- Job: cartons stand on this rail and slide along it while the fingers of two pocket belts push them.
- Datum: top face and centreline of the collator bed, a plate 1950 long, 190 wide and 12 thick.
- Belts: one on each side, 32 wide, centred 37.5 from the centreline. Their backs run 4.8 above the bed.
- Belt fingers sweep across at 7.3 above the bed and must not touch.
- Cartons: 105 across, up to 0.35 kg each, centred 5 off the centreline, moving at up to 2.85 m/s. They must not rest on the belts.
- Nothing may stand proud of the sliding face.
- Dry food packing hall, wiped down.
- 12 a year.

The rail's top must lie between 4.8 and 7.3 above the bed. A 6 mm plate puts it 1.2 above the belts and 1.3 below the fingers without any machining of its faces.

The belts' inner edges are 43 apart. A width of 41 leaves 1 mm on each side. The carton's middle is 5 off centre, well inside the rail's half width of 20.5, so it stands without tipping.

It is laser cut from 304 and passivated: cartons rub on it all day, and bare stainless has no coating to wear off. It runs the bed's full 1950, with 6 mm corner radii.

Three M5 threads on the centreline, 900 apart, take screws from under the bed. An M5 x 16 through the 12 mm bed enters 4 mm, so its end stays 2 below the sliding face.

The model, in build123d:

```python
"""Slide rail."""

from collections import namedtuple
from build123d import *

def spread(first, last, count):
    return [first + (last - first) * k / (count - 1) for k in range(count)]


RIVET_HOLE = {5: 7, 6: 9, 8: 11}  # walls thinner than a screw's diameter take a rivet nut
PITCH = {3: 0.5, 4: 0.7, 5: 0.8, 6: 1, 8: 1.25, 10: 1.5, 12: 1.75, 16: 2, 22: 1}
COLLATOR_Y = -300
COLLATOR_WHEEL_X = (3355, 5425)
COLLATOR_Z = 846
COLLATOR_BELT_Y = 37.5
POCKET_BELT_W = 32
COLLATOR_SPAN = COLLATOR_WHEEL_X[1] - COLLATOR_WHEEL_X[0]
COLLATOR_SIDE_H = 150
COLLATOR_BED_T = 12
SLIDE_RAIL_T = 6
COLLATOR_BED_L, COLLATOR_BED_TOP = COLLATOR_SPAN - 120, COLLATOR_Z + COLLATOR_SIDE_H / 2 + COLLATOR_BED_T
CUT = Mode.SUBTRACT
WAYS = {"+x": (1, 0, 0), "-x": (-1, 0, 0), "+y": (0, 1, 0), "-y": (0, -1, 0), "+z": (0, 0, 1), "-z": (0, 0, -1)}
ACROSS = {"+x": "+y", "-x": "-y", "+y": "-x", "-y": "+x", "+z": "+x", "-z": "+x"}
Screws = namedtuple("Screws", "head d length grip places sunk nut", defaults=[0, False])


def at(x, y, z, way="+z", turn=0):
    """A place whose z points that way; where that way is level, its y points up."""
    return Plane((x, y, z), WAYS[ACROSS[way]], WAYS[way]).location * Rot(0, 0, turn)


def grid(xs, ys, zs, way="+z", turn=0):
    xs, ys, zs = (v if hasattr(v, "__iter__") else [v] for v in (xs, ys, zs))
    return [at(x, y, z, way, turn) for x in xs for y in ys for z in zs]


def each(frames, *places):
    return [frame * place for frame in frames for place in places]


def spot(place, x=0, y=0, z=0):
    return tuple(round(v, 9) for v in (place * Pos(x, y, z)).position)


def heading(place):
    return tuple(round(v, 6) for v in place.z_axis.direction)


def plane(axis, offset):
    return axis.offset(offset) if isinstance(axis, Plane) else {"x": Plane.YZ.offset(offset), "y": Plane.XZ.offset(-offset), "z": Plane.XY.offset(offset)}[axis]


def pad(axis, start, end, w, h, r, *centres, mode=Mode.ADD):
    """Rectangles w x h with corner radius r, extruded along the axis."""
    with BuildSketch(plane(axis, start)) as sketch:
        with Locations(*centres or [(0, 0)]):
            RectangleRounded(w, h, r) if r else Rectangle(w, h)
    extrude(sketch.sketch, amount=end - start, dir=WAYS["+" + axis], mode=mode)


def tapped(d, depth, *places):
    """Threads down from these places, with the core hole two pitches deeper."""
    with Locations(*places):
        for across, deep in ((d, depth), (round(d - PITCH[d] + 0.001, 1), depth + 2 * PITCH[d])):
            Cylinder(across / 2, deep, align=(Align.CENTER, Align.CENTER, Align.MAX), mode=CUT)


def screws_in(part, places, screws, depths):
    """Those screws that pass through a copy of the piece at one of these depths, in the piece's own frame."""
    box, found = part.bounding_box(), {}
    spans = list(zip(box.min, box.max))
    for local in (place.inverse() * screw for place in places for screw in screws.places):
        head, way = tuple(local.position), heading(local)
        if any(all(low < v - depth * w < high for (low, high), v, w in zip(spans, head, way)) for depth in depths):
            found[tuple(round(v + 0.013, 1) for v in head + way)] = local
    return list(found.values())


def thread_depth(screws):
    return screws.length - screws.grip + 2 * PITCH[screws.d]


def tapped_holes(part, places, *patterns):
    """Where the drill would break out behind, the thread goes right through; a thin wall gets the hole for a rivet nut."""
    solid = part.solid()
    for screws in patterns:
        holes, depth = each(screws_in(part, places, screws, [screws.grip + 1]), Pos(0, 0, -screws.grip)), thread_depth(screws)
        if screws.nut:
            with Locations(*holes):
                Cylinder(RIVET_HOLE[screws.d] / 2, 2 * screws.d, align=(Align.CENTER, Align.CENTER, Align.MAX), mode=CUT)
            continue
        point = depth + 2 * PITCH[screws.d] + 0.3 * screws.d
        blind = [solid.is_inside(spot(hole, 0.4 * screws.d, 0.3 * screws.d, -point)) for hole in holes]
        for kind in set(blind):
            tapped(screws.d, depth if kind else point, *[hole for hole, b in zip(holes, blind) if b == kind])


COLLATOR_BED = Pos(sum(COLLATOR_WHEEL_X) / 2, COLLATOR_Y, COLLATOR_BED_TOP)
SLIDE_RAIL_AT = [COLLATOR_BED]
SLIDE_RAIL_SCREWS = Screws("button", 5, 16, 12, each([COLLATOR_BED], *grid(spread(-900, 900, 3), 0, -COLLATOR_BED_T, "-z")))

# the products stand on it, just above the belts
with BuildPart() as p:
    pad("z", 0, SLIDE_RAIL_T, COLLATOR_BED_L, 2 * COLLATOR_BELT_Y - POCKET_BELT_W - 2, 6)
    tapped_holes(p.part, SLIDE_RAIL_AT, SLIDE_RAIL_SCREWS)

result = p.part
```
